A toy quadcopter shows its pilot which end is the nose by lamps that shine down through the arms. Each lamp hangs about 4 mm above the arm's floor, which is 0.9 mm thick and has a round hole, 6.2 mm across at the inner face and slightly wider outside. Design the window for that hole: it goes in from inside, must not fall out or stand proud of the underside, and tints the white light. The front arms need 200,000 a year in green, and the rear arms the same number in red.

The hole is open to the outside and the window comes from within, so a flange on the inner side settles where it sits. The lens is a 6 mm plug with a flange of 7.6 mm, which is cemented to the arm's floor. The plug has 0.1 mm of play all round and ends 0.1 mm short of the outer face, so it doesn't stand proud even where the floor comes out up to 0.1 mm thin.

I mould it in clear SAN, tinted in the resin; one tool serves both colours. A recess of about 4 mm diameter in the inner side brings the pane down to 0.9 mm, the same as the flange. The even thickness avoids sink marks in the middle, where the light passes.

The part in FreeCAD (millimetres):

```python
"""Front lens."""

import FreeCAD as App
import Part
from FreeCAD import Vector

WALL = 0.9
LENS_D = 6
LENS_FLANGE = 0.8


def turned(*profile):
    """A solid of revolution about z, from (r, z) corners."""
    points = [Vector(r, 0, z) for r, z in profile]
    face = Part.Face(Part.makePolygon(points + points[:1]))
    return face.revolve(Vector(0, 0, 0), Vector(0, 0, 1), 360)


def make_front_lens():
    """A tinted pane in the arm's underside, on a flange that is cemented from inside."""
    r, top = LENS_D / 2, 2 * WALL
    return turned((0, 0.1), (r - 0.05, 0.1), (r, WALL), (r + LENS_FLANGE, WALL), (r + LENS_FLANGE, top), (r - WALL, top), (r - WALL - 0.1, WALL + 0.1), (0, WALL + 0.1))


result = make_front_lens()
Part.show(result)
```
